An actuator tube is split in the middle, and this flange belongs to the rear half. Datum is the joint face; angles start at the horizontal on the far side and rise over the top.

- The tube is S355, 399.6 mm outside. It passes through the flange and stands 15 mm ahead of the joint face, to centre the front half.
- The front flange is 610 mm across, with sixteen M24 threads, 50 mm deep, on a 520 mm circle, the first at 11.25 degrees and then every 22.5. It also has a 16.03 mm hole, 33 mm deep, on that circle at 0 degrees, for a pin that keeps the two halves' keys in line. It carries the O-ring.

The worst load is 2,200 kN pulling the joint apart, when the rod hits its front stop. The joint must come apart after years outdoors. Two a year; each will be crane-handled.

Sixteen bolts share 2,200 kN, so each sees 138 kN. An M24 of grade 12.9, tightened to three quarters of its proof load, gives about 257 kN, and the joint stays shut.

The flange is S355 plate, 610 mm across to match its partner and 76 mm thick. Bolt heads sink into 40 mm counterbores, 25 deep, which leaves 51 mm of steel under them. About 40 mm remains between counterbore and tube for the fillet weld. The bore is 399.75 mm, a close slide on the tube.

A 15.97 mm reamed hole at 0 degrees grips the 16 mm pin, which then slides into the front flange. Four M12 jacking threads at the joint face take screws from behind and push a stuck joint open. An M24 thread on top takes a hoist ring, since the flange weighs about 90 kg. The round rim falls away 2.4 mm at 38 mm to either side of the hole, so on the bare rim the ring would rock and bend its bolt. A flat 2.5 mm deep and 78 mm wide is therefore milled across the rim there, and the thread is 36 mm deep from it.

It is flame cut, ground flat and milled. The pin and jacking holes are finished after welding.

CAD program (CadQuery, mm):

```python
"""Rear flange."""

import math
import cadquery as cq

TAP = {4: (0.7, 3.3), 5: (0.8, 4.2), 6: (1, 5), 8: (1.25, 6.8), 10: (1.5, 8.5), 12: (1.75, 10.2), 16: (2, 14), 20: (2.5, 17.5), 24: (3, 21)}  # pitch, tap drill
CLEAR = {4: 4.5, 5: 5.5, 6: 6.6, 8: 9, 10: 11, 12: 13.5, 16: 17.5, 20: 22, 24: 25}
SINK = {8: (15, 9), 20: (33, 21), 24: (40, 25)}  # counterbores: across, deep
POINT = math.tan(math.radians(31)) / 2  # length of a drill's point for each mm of its diameter
DOWEL_FIT = 0.03  # dowel holes are reamed so much under size to press, or over size to slide
LIFT_THREAD = 36
LIFT_FLAT = 2.5  # deep, across the round rim: it comes out 78 wide and seats the hoist ring
TUBE_D = 399.6
BOLT_CIRCLE = 520
REAR_JACKS = [45, 135, 225, 315]
JACK_THREAD = 30
CLOCK_ANGLE, CLOCK_D, CLOCK_LEN = 0, 16, 60  # the dowel that keeps both tubes' key pins in line
CLOCK_PRESS = (CLOCK_D - DOWEL_FIT, CLOCK_LEN / 2 + 3)
MIDDLE_D = 610
MIDDLE_T = 76
TUBE_SEAT = TUBE_D + 0.15


def hole_of(steps):
    """A hole that enters at z = 0 and runs down through the steps (diameter, depth)."""
    steps = [(steps[0][0], -1), *steps]
    points = [(0, 1), *[(d / 2, -depth) for d, depth in steps], (0, -steps[-1][1])]
    return cq.Workplane("XZ").polyline(points).close().revolve(360, (0, 0), (0, 1))


def reamed(d, depth):
    drill = round(d) - 0.5
    return hole_of([(d + 1, 0), (d, 0.5), (d, depth), (drill, depth), (0.01, depth + drill * POINT)])


def tapped(d, depth):
    """A tapped hole with a chamfered mouth, drilled three pitches deeper."""
    pitch, core = TAP[d]
    bottom = depth + 3 * pitch
    return hole_of([(d + 1, 0), (d, 0.5), (d, depth), (core, depth), (core, bottom), (0.01, bottom + core * POINT)])


def jacking_hole(depth, d=12, thread=JACK_THREAD):
    """Tapped at the face where it enters, and clear behind."""
    return hole_of([(d + 1, 0), (d, 0.5), (d, thread), (CLEAR[d], thread + 0.5), (CLEAR[d], depth + 1)])


def on_front(hole, angle):
    """A hole put on the bolt circle, entering from the front face."""
    return (
        hole.rotate((0, 0, 0), (1, 0, 0), 180)
        .translate((BOLT_CIRCLE / 2, 0, 0))
        .rotate((0, 0, 0), (0, 0, 1), angle)
    )


flange = (
    cq.Workplane("XY")
    .circle(MIDDLE_D / 2)
    .circle(TUBE_SEAT / 2)
    .extrude(MIDDLE_T)
    .edges("%CIRCLE")
    .edges(cq.selectors.RadiusNthSelector(0))
    .chamfer(1)
)

flange = (
    flange.faces(">Z")
    .workplane(origin=(0, 0, 0))
    .polarArray(BOLT_CIRCLE / 2, 11.25, 360, 16)
    .cboreHole(CLEAR[24], *SINK[24])
)

for angle in REAR_JACKS:
    flange = flange.cut(on_front(jacking_hole(MIDDLE_T), angle))
flange = flange.cut(on_front(reamed(*CLOCK_PRESS), CLOCK_ANGLE))

lift_y = MIDDLE_D / 2 - LIFT_FLAT
hoist_flat = (
    cq.Workplane("XY")
    .box(100, 10, MIDDLE_T + 2, centered=(True, False, True))
    .translate((0, lift_y, MIDDLE_T / 2))
)  # the hoist ring's flat
lift_hole = (
    tapped(24, LIFT_THREAD)
    .rotate((0, 0, 0), (1, 0, 0), -90)
    .translate((0, lift_y, MIDDLE_T / 2))
)
flange = flange.cut(hoist_flat).cut(lift_hole)

result = flange
```
